Background: a feed screw pushes on a head plate, and the machine hangs from a carriage plate below. A mast joins the two plates, but the screw stands 180 mm to one side of it. Two columns, 150 mm to that same side, carry the offset thrust.

- The plates' facing surfaces are 1,765 mm apart. Each has a round recess, 50.1 mm across and 5 mm deep, for the column's end.
- A 22 mm hole runs on through the remaining 20 mm of plate, centred on the recess, for an M20 x 60 screw.
- Each column slides through two greased bronze bushes of 50.2 mm bore, with rod wipers.
- Thrust: 45 kN on each column, push or pull.
- Both columns and the mast must be equally long, or the plates tilt.
- Granite slurry splashes about. Two a year.

Wipers and bronze want a hard, smooth, rust-resistant surface, and that can be bought: ground, hardened and chromed 50 mm shafting. The shop then only saws it, and faces, chamfers and taps the ends.

The length is 1,765 + 2 × 5 = 1,775 mm, so that the ends bottom in both recesses. Columns and mast are faced to the same length.

I keep the bar solid, as the ends need thread. Under 45 kN of push, taken as pinned over 1,765 mm and without help from the bushes, it would buckle at π² × 206,000 × 306,800 / 1,765² = 200 kN. That is more than four times the load.

In pull, everything goes through the M20 screws: 45,000 N / 245 mm² = 184 MPa. The threads are 45 mm deep, and the screw fills 40 of them, two diameters. Between its ends the outside stays plain, because the bushes pass along it. Sharp corners at the ends would cut the wipers when the bushes are slid on, so each end has a chamfer of 1.5 mm at 45°, with its edges polished round. The wipers then start on 47 mm. Each recess has a 1 mm chamfer of its own at the mouth, so 5 − 1.5 − 1 = 2.5 mm of full diameter is left in it to centre the column.

The model, in CadQuery:

```python
"""Column."""

import cadquery as cq

PLATE_T = 25  # hub, head, carriage and deck plates
COLUMN_D = 50
COLUMN_LEAD = 1.5  # at 45 degrees, its edges polished round, to spare the wipers when the bushes are slid on
CARRIAGE_Z = 1770
HEAD_Z = 3560
RECESS = 5
CARRIAGE_TOP = CARRIAGE_Z + PLATE_T
MAST_L = HEAD_Z - CARRIAGE_TOP + 2 * RECESS
COLUMN_THREAD = 45
PITCH = {3: 0.5, 4: 0.7, 5: 0.8, 6: 1, 8: 1.25, 10: 1.5, 12: 1.75, 16: 2, 18: 1, 20: 2.5}


def core_drill(d):
    return round((d - PITCH[d]) * 10 + 0.01) / 10


def tap_blind(d, depth):
    """A blind tapped hole that opens at the origin and runs down."""
    core = core_drill(d)
    core_depth = depth + 3 * PITCH[d]
    return (
        cq.Workplane("XZ")
        .polyline([
            (0, 0),
            (d / 2, 0),
            (d / 2, -depth),
            (core / 2, -depth),
            (core / 2, -core_depth),
            (0, -core_depth - 0.3 * core),
        ])
        .close()
        .revolve(360, (0, 0), (0, 1))
    )


thread = tap_blind(20, COLUMN_THREAD)

column = (
    cq.Workplane("XY")
    .circle(COLUMN_D / 2)
    .extrude(MAST_L)
    .faces("<Z or >Z")
    .edges()
    .chamfer(COLUMN_LEAD)
    .cut(thread.translate((0, 0, MAST_L)))
    .cut(thread.rotate((0, 0, 0), (1, 0, 0), 180))
)

result = column
```
